A propeller pump in a pool robot needs its casing: water enters from the sides below the propeller and leaves straight up without swirl. The estimated flow is 9 m³/h.

Datum: the pump's upright axis; heights from the pool floor, mm.

The motor's tower is 66 across and ends at 163; a seal housing 23.8 across stands on it to 178. Two bosses beside the tower, 42 to either side, end at 138 and take 4 mm screws. The propeller is 62 across and turns at 2,800 rpm. Its blades lie between 214 and 222, and its hub ends at 232. The nozzle's funnel begins at 274 with a 70.6 bore. Above 155, the filter basket leaves a radius of 42 free, and 40.4 at its rim seal, between 242 and 247.

The part comes off for access to the propeller. Chlorinated water, some fine sand. 30,000 a year.

The casing is one polypropylene moulding that slips over the motor's tower and stands on its two bosses with a 3 mm flange. It ends at 273.4 mm, just under the funnel.

The bore is 67.2 mm at the foot and narrows by 1° a side, so the core draws out downward. At the blades it measures 64.4 mm, which leaves 1.2 mm round the propeller.

Twelve slots, each 24 by 8 mm, lie in three rows between 168 and 200 mm, beside and above the seal housing and below the blades. They open about 23 cm², so 2.5 litres a second enters at 1.1 m/s. Two slides form them.

Above the propeller, fourteen radial vanes 27 mm high straighten the flow. They are 1.6 mm thick at the top and thin to 1.1 mm at their lower edge, so that they draw with the core. They meet in a small hub, which stays 12 mm clear of the propeller's.

CAD program (build123d, mm):

```python
"""Outlet tube. Slots take the water in; the vanes take the swirl out."""

import math
from build123d import *

SIDES = (1, -1)
DRAFT, LEAST_DRAFT = 1.0, 0.55
CLEAR = 4.5
TUBE_Z, TUBE_BORE, TUBE_SCREW_X, TUBE_SLOTS_Z, VANES, VANE_Z = (138, 273.4), 67.2, 42, (172, 184, 196), 14, 246


def point(axis, u, v, w):
    return Vector(*{"x": (w, u, v), "y": (u, w, v), "z": (u, v, w)}[axis])


def lean(depth, draft=DRAFT):
    """How far a drafted face moves over that depth."""
    return abs(depth) * math.tan(math.radians(draft))


def rect(u0, u1, v0, v1, r=0):
    return [(u0, v0, r), (u1, v0, r), (u1, v1, r), (u0, v1, r)]


def plate(centre, width, height, r=0):
    return rect(centre[0] - width / 2, centre[0] + width / 2, centre[1] - height / 2, centre[1] + height / 2, r)


def legs(corners):
    """Each corner with its radius and the ways to its two neighbours."""
    spots = [Vector(*c[:2]) for c in corners]
    return [(p, c[2] if len(c) > 2 else 0, (spots[k - 1] - p).normalized(), (spots[(k + 1) % len(spots)] - p).normalized()) for k, (p, c) in enumerate(zip(spots, corners))]


def inset(corners, by):
    """The outline moved inward, with its radii."""
    sense = math.copysign(1, sum(a[0] * b[1] - b[0] * a[1] for a, b in zip(corners, [*corners[1:], corners[0]])))
    moved = []
    for p, r, back, on in legs(corners):
        n0, n1 = Vector(back.Y, -back.X) * sense, Vector(-on.Y, on.X) * sense
        q = p + (n0 + n1) * (by / (1 + n0.dot(n1)))
        moved.append((q.X, q.Y, r and max(r - by * math.copysign(1, on.cross(back).Z * sense), 0.2)))
    return moved


def outline(corners, w=0, axis="z"):
    runs = []
    for p, r, back, on in legs(corners):
        half = math.radians(back.get_angle(on)) / 2
        run = [p + back * (r / math.tan(half)), p + (back + on).normalized() * (r / math.sin(half) - r), p + on * (r / math.tan(half))] if r else [p]
        runs.append([point(axis, q.X, q.Y, w) for q in run])
    edges = []
    for run, after in zip(runs, [*runs[1:], runs[0]]):
        if len(run) == 3:
            edges.append(Edge.make_three_point_arc(*run))
        edges.append(Edge.make_line(run[-1], after[0]))
    return Wire(edges)


def prism(corners, w0, w1, draft=DRAFT, axis="z"):
    """The outline extruded from w0 to w1, narrowing by the draft."""
    if not draft:
        return Solid.extrude(Face(outline(corners, w0, axis)), point(axis, 0, 0, w1 - w0))
    return Solid.make_loft([outline(corners, w0, axis), outline(inset(corners, lean(w1 - w0, draft)), w1, axis)], ruled=True)


def spun(section, centre=(0, 0), axis="z"):
    """The outline (radius, w) revolved about the axis through centre."""
    flat = Plane(point(axis, *centre, 0), x_dir=point(axis, 1, 0, 0), z_dir=point(axis, 1, 0, 0).cross(point(axis, 0, 0, 1)))
    return Solid.revolve(flat * Face(outline(section)), 360, Axis(flat.origin, point(axis, 0, 0, 1)))


def rod(d, centre, w0, w1, draft=DRAFT, axis="z"):
    """A boss or core pin, d across at w0."""
    return spun([(0, w0), (d / 2, w0), (d / 2 - lean(w1 - w0, draft), w1), (0, w1)], centre, axis)


def turned(shape, count, start=0):
    return [shape.rotate(Axis.Z, start + 360 * k / count) for k in range(count)]


def both(shape):
    """The shape and its mirror image on the left."""
    return [shape, shape.mirror(Plane.YZ)]


def cut(*tools):
    add(list(tools), mode=Mode.SUBTRACT)


def tube_bore():
    return rod(TUBE_BORE, (0, 0), *TUBE_Z)


def tube_slots():
    return [prism(plate((s * 14, z), 24, 8, 2), 10, 60, -DRAFT, "x") for s in SIDES for z in TUBE_SLOTS_Z]


low, top = TUBE_Z
with BuildPart() as tube:
    add([rod(TUBE_BORE + 5.8, (0, 0), low, top, LEAST_DRAFT), prism(plate((0, 0), 2 * TUBE_SCREW_X + 12, 14, 5), low, low + 3), rod(78, (0, 0), low, low + 3)])
    cut(tube_bore(), *[one for slot in tube_slots() for one in both(slot)], *both(rod(CLEAR, (TUBE_SCREW_X, 0), low - 1, low + 4, 0)))
    add([*turned(prism(rect(4, TUBE_BORE / 2 - 1, -0.8, 0.8), top, VANE_Z, LEAST_DRAFT), VANES), rod(13, (0, 0), top, VANE_Z - 2)])
    cut(rod(8, (0, 0), top, VANE_Z))

result = tube.part
```
